Two cranks of an underwater grab are tied together by a link, and at each end a pin must join the link to its crank, which is 10 mm thick with a 14 mm hole. The link turns on a bronze bush of 14 mm bore, 11 mm long over its flange, directly beside the crank. When the grab hangs from a hoist the link pulls with 5.7 kN; it swings through less than a full turn, slowly, in silt and salt water. The pin must stay fixed in the crank, the link must come off for service, and 60 pins are needed a year.

The link lies beside the crank, so the pin is a cantilever. Its load acts in the middle of the bush, 5.5 mm from the crank and 6 mm from where the crank grips the pin: 5.7 kN × 6 mm = 34 N m. On a 13.95 mm shank that is about 128 MPa. Cold-drawn 316 bears this with a good margin and suits the salt water, and turning from bar is the plain way to make it.

One end has a head, 18 mm across and 3 mm thick, which meets the crank's far face and is welded there, so the pin can't turn. The weld should be away from the bending at the other face, but with a plain 13.95 mm shank it would not be. That shank would have 0.05 mm of clearance in the crank, or 0.025 mm on each side if it is centred, and under full load it would bend only some 0.01 mm at that face. So the weld could take the whole moment: 5.7 kN × 15.5 mm = 88 N m, about 330 MPa, where welding has softened the bar to a yield point of some 200 MPa. The shank under the head is therefore a seat of 14 mm p6, which is pressed into the crank before the head is welded. The crank's designer is asked to ream the 14 mm hole to H7. With 0 to 0.029 mm of interference, this fit never has play, so the crank holds the pin close to its near face, and the 128 MPa are right. Over its last 0.5 mm the seat tapers to 13.95 mm, which leads it into the hole and keeps it out of the bush.

The free length allows for crank, bush and 0.3 mm of play, 21.3 mm in all. Then comes a groove of 12 mm diameter for a DIN 6799 clip. It is beyond the bush, so it weakens nothing that carries the pull. Taking off the clip frees the link. The pin is passivated after welding.

The model, in build123d, with the p6 seat drawn at 14.02 mm:

```python
"""Sync pin. A headed pin with a press-fit seat for its crank and a groove for a DIN 6799 clip."""

from build123d import *

LEAD = 0.5
SLIP = 0.05
PRESS = 0.02  # interference of a press fit
CRANK_T = 10
SYNC_PIN_D = 14
LINK_BUSH = (SYNC_PIN_D, 16, 11, 22, 1)
E_CLIP = (12, 23, 1.3)  # DIN 6799: groove, outside, thickness
END_PLAY = 0.3


def outline(corners, plane=Plane.XY):
    """A closed sketch through corners (u, v) or (u, v, radius)."""
    with BuildSketch() as sketch:
        with BuildLine():
            Polyline([c[:2] for c in corners], close=True)
        make_face()
        for u, v, radius in (c for c in corners if len(c) > 2):
            fillet(sketch.vertices().sort_by_distance((u, v, 0))[0], radius)
    face = sketch.face()
    return plane * (face if face.normal_at().Z > 0 else -face)


def half_section(corners):
    """The sketch of a turned piece through corners (r, z) or (r, z, chamfer)."""
    points = []
    for before, corner, after in zip(corners[-1:] + corners, corners, corners[1:] + corners[:1]):
        here = Vector(corner[:2])
        points += [here + (Vector(n[:2]) - here).normalized() * corner[2] for n in (before, after)] if len(corner) > 2 else [here]
    return outline([(p.X, p.Y) for p in points], Plane.XZ)


head, shank, root, grip = SYNC_PIN_D / 2 + 2, (SYNC_PIN_D - SLIP) / 2, E_CLIP[0] / 2, CRANK_T + LINK_BUSH[2] + END_PLAY
clip = grip + E_CLIP[2] + 0.2
seat = (SYNC_PIN_D + PRESS) / 2  # 14 p6, pressed into the crank's H7 hole; its taper ends at the crank's near face
with BuildPart() as pin:
    revolve(half_section([(0, -3), (head, -3, LEAD), (head, 0), (seat, 0), (seat, CRANK_T - LEAD), (shank, CRANK_T), (shank, grip), (root, grip), (root, clip), (shank, clip), (shank, clip + 1.7, LEAD), (0, clip + 1.7)]), Axis.Z)

result = pin.part
```
